One plate lines up a ball-screw drive with two air cylinders. Positions (x, y) in mm; x is along the stroke.

- Room: x ±336, y -165 to 106. A floor lies below.
- Block screws, M5 from below, 8.5 mm heads sunk: x -286 and 3 at y -100, -56, 62, 92; x -38 and 26 at y -15, 43; x 294 and 326 at y -12, 40.
- 4 mm dowels: x -286 and 3 at y -78, 77; (-6, -15), (-6, 43), (326, 2), (326, 26).
- Guide rail 20 x 300, middle (177, -45), M5 every 60 mm; parallel to the dowels.
- Floor screws, M5: (-240, -120), (-240, 94), (-50, -120), (-50, 94), (310, -112), (274, 43).
- Switches, M4: x 37, 65, 253, 281 at y -97. Circuit board, M3: x 96, 228 at y -141, -73; (162, -141).
- Thrust 1,080 N, which one dowel may carry alone. If the carriage runs into its buffers, 3,100 N on a drive block, which has four screws and two dowels.
- Carried by hand, so light. 60 a year.

Guide and cylinders must run parallel, so everything that places them is cut in one set-up in one piece: 6061 plate, 8 mm thick, milled.

The guide lies in a seat 20.06 mm wide and 1 mm deep, which sets its direction without a gauge. The dowel holes are 3.97 mm, a press fit. One dowel under the full 1,080 N sees 1,080 / 12.6 mm² = 86 MPa in shear. When the carriage hits its buffers, a block's two dowels would share 3,100 / 25.1 mm² = 123 MPa. One alone would see twice that, too near the limit of a soft steel pin, so the block's four screws must be tight: at 5 kN each and a friction of 0.15 they hold 3,000 N before the dowels are loaded.

The sixteen block screws have 10 mm counterbores, 5.3 mm deep, from below. Their heads stay clear of the floor, and 2.7 mm of plate is left under them. All threads go right through.

The outline is 634 x 250 mm overall and steps out or back to where something is fixed, such as the board's front screws. Four windows with R12 corners take out about 55,000 mm², which saves 1.2 kg. They leave solid strips under the guide and the blocks.

The model, in CadQuery:

```python
"""Base plate."""

import cadquery as cq

M3, M4, M5 = 3, 4, 5
M5_CLEAR = 5.5
DOWEL_PRESS = 3.97
BASE_T = 8
STROKE, OVERRUN, END_CLEARANCE = 200, 3, 8  # between the switches; on to the buffers; on to the caps
LUNGS = [(-78, 44), (77, 30)]  # y and distance between the feet
FRONT_CAP_T = 26
REAR_CAP_T = 16
SPIGOT_L = 8
PISTON_L = 30
BARREL_L = STROKE + 2 * (OVERRUN + END_CLEARANCE + SPIGOT_L) + PISTON_L
OUTLET_X = -286
BARREL_X = OUTLET_X + FRONT_CAP_T / 2
PISTON_X = BARREL_X + (BARREL_L - PISTON_L) / 2
ROD_L = 282
JOINT_L = 26
SCREW_Y = 14
CARRIAGE_X = PISTON_X + ROD_L + JOINT_L
CARRIAGE_T = 46
WEB_T = 10
GUIDE_Y = -45
GUIDE_W = 20
GUIDE_L = 300
GUIDE_SEAT = 1
GUIDE_X = CARRIAGE_X + CARRIAGE_T / 2
GUIDE_HOLES, GUIDE_SEAT_L = [k * 60 for k in range(-2, 3)], GUIDE_L + 10
GUIDE_SCREWS = [(GUIDE_X + x, GUIDE_Y) for x in GUIDE_HOLES]
SEAT_PLAY = 0.06
BUFFER_L = 15
MOUNT_X = CARRIAGE_X - STROKE / 2 - OVERRUN - BUFFER_L
SUPPORT_X = CARRIAGE_X + CARRIAGE_T + STROKE / 2 + OVERRUN + BUFFER_L
MOUNT_FEET, MOUNT_DOWELS = [(sx * 29, z) for sx in (-1, 1) for z in (-10, -74)], [(-29, -42), (29, -42)]
SUPPORT_T = 16
TOE_L = 32
SUPPORT_FEET, SUPPORT_DOWELS = [(sx * 26, SUPPORT_T / 2 - back) for back in (0, TOE_L) for sx in (-1, 1)], [(sx * 12, SUPPORT_T / 2) for sx in (-1, 1)]
FLAG_W = 16
SWITCH_X = [CARRIAGE_X + WEB_T / 2 + s * (STROKE + FLAG_W) / 2 for s in (-1, 1)]
ANGLE_Y = -114
ANGLE_SLOTS = [(-14, 17), (14, 17)]
BASE_OUTLINE = [(-300, -130, 6), (70, -130, 15), (86, -146, 6), (238, -146, 6), (254, -130, 15), (334, -130, 6), (334, 52, 6), (77, 52, 15), (25, 104, 6), (-300, 104, 6)]
BASE_WINDOWS = [(-140, -68, 244, 84), (-160, 38, 204, 92), (160, 8, 214, 52), (162, -107, 110, 46)]  # middle and size
BASE_SCREWS, BASE_COUNTERBORE = [(-240, -120), (-240, 94), (-50, -120), (-50, 94), (310, -112), (274, 43)], (10, 5.3)
BASE_FEET = [
    *[(x, y + s * feet / 2) for y, feet in LUNGS for x in (OUTLET_X, BARREL_X + BARREL_L + REAR_CAP_T / 2) for s in (-1, 1)],
    *[(MOUNT_X + z, SCREW_Y + u) for u, z in MOUNT_FEET],
    *[(SUPPORT_X + z, SCREW_Y + u) for u, z in SUPPORT_FEET],
]
BASE_DOWELS = [
    *[(x, y) for y, _ in LUNGS for x in (OUTLET_X, BARREL_X + BARREL_L + REAR_CAP_T / 2)],
    *[(MOUNT_X + z, SCREW_Y + u) for u, z in MOUNT_DOWELS],
    *[(SUPPORT_X + z, SCREW_Y + u) for u, z in SUPPORT_DOWELS],
]
ANGLE_SCREWS = [(x + u, ANGLE_Y + v) for x in SWITCH_X for u, v in ANGLE_SLOTS]
BOARD_AT = (162, -107)
BOARD_HOLES = [*[(sx * 66, sy * 34) for sx in (-1, 1) for sy in (-1, 1)], (0, -34)]
BOARD_SCREWS = [(BOARD_AT[0] + x, BOARD_AT[1] + y) for x, y in BOARD_HOLES]


def rounded_block(origin, width, depth, height, radius):
    """A block on origin with rounded upright edges."""
    return cq.Workplane("XY", origin=origin).rect(width, depth).extrude(height).edges("|Z").fillet(radius)


plate = cq.Workplane("XY").polyline([(x, y) for x, y, _ in BASE_OUTLINE]).close().extrude(BASE_T)
for radius in (6, 15):
    corners = [(x, y) for x, y, r in BASE_OUTLINE if r == radius]
    plate = (
        plate.edges("|Z")
        .filter(lambda e: (round(e.Center().x), round(e.Center().y)) in corners)
        .fillet(radius)
    )

for x, y, width, depth in BASE_WINDOWS:
    plate = plate.cut(rounded_block((x, y, 0), width, depth, BASE_T, 12))
plate = plate.cut(rounded_block((GUIDE_X, GUIDE_Y, BASE_T), GUIDE_SEAT_L, GUIDE_W + SEAT_PLAY, -GUIDE_SEAT, 5))

# counterbores for the feet screws, from below
bore_d, bore_depth = BASE_COUNTERBORE
plate = plate.cut(cq.Workplane("XY").pushPoints(BASE_FEET).circle(bore_d / 2).extrude(bore_depth))

plate = (
    plate.copyWorkplane(cq.Workplane("XY", origin=(0, 0, BASE_T)))
    .pushPoints(BASE_FEET)
    .hole(M5_CLEAR)
    .pushPoints(BASE_DOWELS)
    .hole(DOWEL_PRESS)
    .pushPoints(BASE_SCREWS + GUIDE_SCREWS)
    .hole(M5)
    .pushPoints(ANGLE_SCREWS)
    .hole(M4)
    .pushPoints(BOARD_SCREWS)
    .hole(M3)
)

result = plate
```
